A pair of ball bearings holds a lift screw in the underside of an aluminium plate at the top of a robot's ram. This part closes their seat from below. It also acts as target at the end of the ram's stroke. The datum is the screw's axis, x away from the saddle, y sideways.

- Outer rings: 35 in diameter, 28.6 inside. The inner rings turn.
- Driving the ram down presses the rings on this part with up to 4,200 N.
- Two rubber buffers, 20 in diameter, meet its underside at x -16, y ±21.
- An inductive switch of 12 diameter, range 4, faces it from x -26 at y 45, or at y -45 on the mirrored unit. Its middle is 10 above the underside when the buffers touch.
- The ram's top plate begins at x 25.

24 a year.

Three jobs meet in one flat plate. It is steel, because an inductive switch senses aluminium at much less than its rated 4 mm. I cut it by laser from S235 and blacken it.

The hole is 29: it clears the inner rings and still covers 3 mm of the outer ones. Two M5 screws at y ±26 hold it, and their heads stay 2.5 clear of the buffers.

It is 104 wide, so it covers the switch's full width at y 45 on either hand of machine. In x it runs from -24, 2 in front of the switch, to 22, 3 short of the top plate.

The bearing load sets the thickness. Beside the hole 17 mm of width remain; as a bar between the screws that gives 4,200 x 52 / 4 / 408 = 134 MPa at 12 mm. By the same sum, 8 mm would reach 301, over the yield of 235. The buffers press it against the aluminium plate, so they hardly bend it.

The model, in CadQuery:

```python
"""Retainer. Keeps the thrust bearings' outer rings in their seat, trips the upper limit switch and meets the upper buffers; the origin is on the screw"""

import cadquery as cq

CLEAR = {3: 3.4, 4: 4.5, 5: 5.5, 6: 6.6, 8: 9, 10: 11, 12: 13.5, 16: 17.5, 20: 22}  # ISO 273 clearance holes
SCREW_X = -79
THRUST_LIP = 29
OVERHANG = SCREW_X - 24
RETAINER = (46, 104, 12)
RETAINER_SCREWS = 52


def two(dx, dy, x=0, y=0):
    return [(x - dx / 2, y - dy / 2), (x + dx / 2, y + dy / 2)]


w, d, t = RETAINER
retainer = (
    cq.Workplane("XY")
    .box(w, d, t)
    .edges("|Z")
    .fillet(2)
    .translate((OVERHANG - SCREW_X + w / 2, 0, 0))
    .faces(">Z")
    .workplane(origin=(0, 0, 0))
    .hole(THRUST_LIP)
    .pushPoints(two(0, RETAINER_SCREWS))
    .hole(CLEAR[5])
)

result = retainer
```
